- The upright skin of a hood over the lift motor, at the head of a stacker's mast. It also carries the warning lamps.
- Datum: mast's front face, truck's centreline, wall's lower edge.
- The motor lies forward, its axis 108 up: 130 square to 207 ahead, then a 128 mm brake to 255 and a 58 mm encoder to 283. A terminal box reaches 85 to the right.
- A lid closes the hood 201 up, a floor closes it at 0.
- Posts stand 3 behind the mast's face and reach 305 to each side.
- A lamp bracket, 70 wide and flat, bolts to the front with M6 at 73 and 123 up, on the centreline. With lamps it weighs under 2 kg.
- The two lamp leads, 5 mm each, pass out 20 right and 25 up, through one 18 mm hole.
- 120 a year, indoors.

The motor is narrow in front and the mast wide behind, so the wall is a wedge: about 510 across at the mast, closing to a round nose 345 ahead. That leaves 60 mm between encoder and sheet.

It is one strip of 2 mm DC01, 201 high. It is laser-cut flat with its holes, then rolled at the two corners, which needs no tool of its own. The corners have a 70 mm outside radius. They are set so that about 75 mm stays flat between them, enough for the 70 mm bracket.

Two mm of sheet is too thin to tap for M6. The bracket's holes are therefore 8.7 mm, for clinch nuts pressed in from behind. Lid and floor are welded along both edges and stiffen the strip.

The model, in CadQuery:

```python
"""Hood wall. y = 0 is the nose's outer face, and y runs back to the mast's front face at 345; z = 0 is the wall's lower edge."""

import math

import cadquery as cq

SKIN = 2
MAST_Y = 465
MAST_TOP = 2168
CHANNEL_W = 120
MAST_FRONT = MAST_Y - CHANNEL_W / 2
TIE_TOP = 1967
HOOD_W, NOSE_Y, NOSE_W, NOSE_R = 510, 60, 160, 70  # NOSE_W: between the corners that the radius rounds off
HOOD_HOLE = 18
BRACKET_ZS = (2040, 2090)
NOSE_CABLE = (20, 1992)

# The bent sheet's section, half a thickness to each side of its middle line
end_x, end_y = HOOD_W / 2, MAST_FRONT - NOSE_Y
bend = math.atan2(end_y - SKIN / 2, end_x - NOSE_W / 2)
dx, dy = SKIN / 2 * math.sin(bend), SKIN / 2 * math.cos(bend)
miter = SKIN / 2 * math.tan(bend / 2)
right = [
    (NOSE_W / 2 + miter, 0),
    (end_x + dx, end_y - dy),
    (end_x - dx, end_y + dy),
    (NOSE_W / 2 - miter, SKIN),
]
HOOD_LINE = right + [(-x, y) for x, y in reversed(right)]

# The inside of the bends is rounded first, so that the outer radius has sheet behind it
wall = (
    cq.Workplane("XY")
    .polyline(HOOD_LINE)
    .close()
    .extrude(MAST_TOP - TIE_TOP)
    .edges("|Z")
    .edges(">>Y[1]")
    .fillet(NOSE_R - SKIN)
    .edges("|Z")
    .edges("<Y")
    .fillet(NOSE_R)
)

holes = (
    cq.Workplane("XZ")
    .pushPoints([(0, z - TIE_TOP) for z in BRACKET_ZS])
    .circle(8.7 / 2)
    .extrude(-SKIN)
    .pushPoints([(NOSE_CABLE[0], NOSE_CABLE[1] - TIE_TOP)])
    .circle(HOOD_HOLE / 2)
    .extrude(-SKIN)
)

result = wall.cut(holes)
```
